- Carries the idler end of a lab tube rotator's paddle, radially and axially. It stays on the paddle's stub when the paddle is lifted out for washing, and must find its seat again by feel.
- Datum: the fixed brass seat's front face, positive into the seat. The seat has an 11 mm through bore with a 1 mm × 45° countersink.
- A 4.9 mm stainless journal turns in the part and slides 9 mm further in on release.
- A flat steel cup, 11 mm across, turns with the journal. Its face is at -2 mm and presses with 10 N, rising to 20 N on release.
- An E-clip on the journal, about 7 mm across and 0.6 thick, has its inner face at +5 mm. The journal may sit 1.5 mm further out before the clip touches the part.
- Load: 12 N radial at up to 80 rpm, overnight.
- 5 to 40 °C, 70% ethanol, washing; no grease.
- 3,000 a year.

With no grease allowed, I choose acetal, which runs dry on stainless steel and stands ethanol. The journal bears on 5.5 mm of bore: 12 / (4.9 × 5.5) ≈ 0.45 MPa, which is light. The 5 mm bore leaves 0.1 mm of play.

One moulding takes both loads. A 2 mm flange fills the space between cup and seat. At 14.5 mm across it reaches past the 13 mm countersink, so the thrust lands on the seat's flat face.

The spigot is 10.8 mm at the flange, 0.2 under the seat's bore, and 5 mm long. At that length its end would already touch the clip, so I sink an 8.2 mm recess 1.5 mm into it. That gives the journal its end play. With the paddle out, the clip lies inside the recess and can't catch on the seat.

A 0.7 mm chamfer brings the nose down to about 9.3 mm, which finds the 13 mm countersink easily. Everything draws along the axis, so the mould needs no slide. The spigot has 0.6° of draft; the bore stays straight for the journal.

The model, in CadQuery:

```python
"""Idler bush. Radial and thrust bearing in one. It stays on the stub when the paddle is taken out, and the E-clip then sinks into its nose."""

import math
import cadquery as cq

LEAST_DRAFT = 0.6  # degrees, on the spigot
BUSH_FLANGE, BUSH_T = 14.5, 2
BUSH_D, BUSH_L, BUSH_BORE, BUSH_LEAD, RECESS_D, RECESS_L = 10.8, 5, 5, 0.7, 8.2, 1.5


def tan(degrees):
    return math.tan(math.radians(degrees))


bush = (
    cq.Workplane("XZ")
    .polyline([
        (0, -BUSH_T),
        (BUSH_FLANGE / 2, -BUSH_T),
        (BUSH_FLANGE / 2, 0),
        (BUSH_D / 2, 0),
        (BUSH_D / 2 - BUSH_L * tan(LEAST_DRAFT), BUSH_L),
        (0, BUSH_L),
    ])
    .close()
    .revolve(360, (0, 0, 0), (0, 1, 0))
    .faces(">Z").edges().chamfer(BUSH_LEAD)
    .faces(">Z").workplane(origin=(0, 0, BUSH_L))
    .cboreHole(BUSH_BORE, RECESS_D, RECESS_L)
)

result = bush
```
